- Covers one face of a metal tab inside a tightly wound battery roll, so that the tab's edges and end cannot cut the 0.025 separator next to it.
- The tab is 4.0 wide, or 4.05 where wrapped in film. It runs 45 into the roll from the roll's end face, which is the datum.
- Coated foil lies on both sides of the tab and beyond its end; the cover must stay in place on it during winding.
- The tabs concerned sit at radii from 9.8 to 14.6, and one shape should serve them all.
- Every layer swells the roll, which has about 1 mm to spare on its diameter, and 0.6 at its top, for all tabs and covers together.
- It is soaked in carbonate electrolyte and may reach 126 °C beside a hot tab.
- Eight per cell, 40 million a year.

Heat and electrolyte rule the film: polyimide keeps its strength at 126 °C and in carbonates. It comes as adhesive tape on a reel and is cut to length, which suits 40 million a year.

The tape is 0.05 thick, twice the separator it protects, yet adds only 0.1 per tab with both faces covered. It laps the tab by 2.5 at each side and beyond the inner end. That makes a piece about 9 wide and 47.5 long, starting flush with the roll's end face.

Across the tab it lies flat. The two laps bend back by 18 degrees to follow the turn. The turn's own slope under the laps is about 19 degrees at radius 9.8 and 13 at 14.6, so the soft film can take up the difference and one shape serves.

CAD program (FreeCAD, mm):

```python
"""Outer tab tape."""

from math import cos, radians, sin, tan

import FreeCAD as App
import Part
from FreeCAD import Vector

TAB_W = 4
TAB_LAP = 45
TAPE_T, TAPE_LAP = 0.05, 2.5  # a tape on each face of a tab laps its edges and its end
OUTER_WING = 18
WING_BEND = 0.1
WRAP_T = 0.025


def wings(angle, reach, y=0):
    """The points of the line that runs across a tab's face at y and on along the turn to each side."""
    turn = radians(angle)
    edge = TAB_W / 2 + WRAP_T
    radius = WING_BEND + y  # all bends of a side share one centre
    bend = [Vector(edge + radius * sin(a), radius * cos(a) - WING_BEND, 0) for a in (0, turn / 2, turn)]
    straight = reach - WING_BEND * tan(turn / 2)
    tip = bend[-1] + Vector(straight * cos(turn), -straight * sin(turn), 0)
    right = bend + [tip]
    left = [Vector(-p.x, p.y, 0) for p in reversed(right)]
    return left + right


def line(points):
    """The edges along the points of a pair of wings."""
    tip_1, a1, a2, a3, b1, b2, b3, tip_2 = points
    return [
        Part.makeLine(tip_1, a1),
        Part.Arc(a1, a2, a3).toShape(),
        Part.makeLine(a3, b1),
        Part.Arc(b1, b2, b3).toShape(),
        Part.makeLine(b3, tip_2),
    ]


angle = OUTER_WING

inner = wings(angle, TAPE_LAP)
outer = wings(angle, TAPE_LAP, TAPE_T)
edges = line(inner) + [Part.makeLine(inner[-1], outer[-1])]
edges += line(outer[::-1]) + [Part.makeLine(outer[0], inner[0])]
section = Part.Face(Part.Wire(edges))
tape = section.extrude(Vector(0, 0, TAB_LAP + TAPE_LAP))

result = tape
Part.show(result)
```
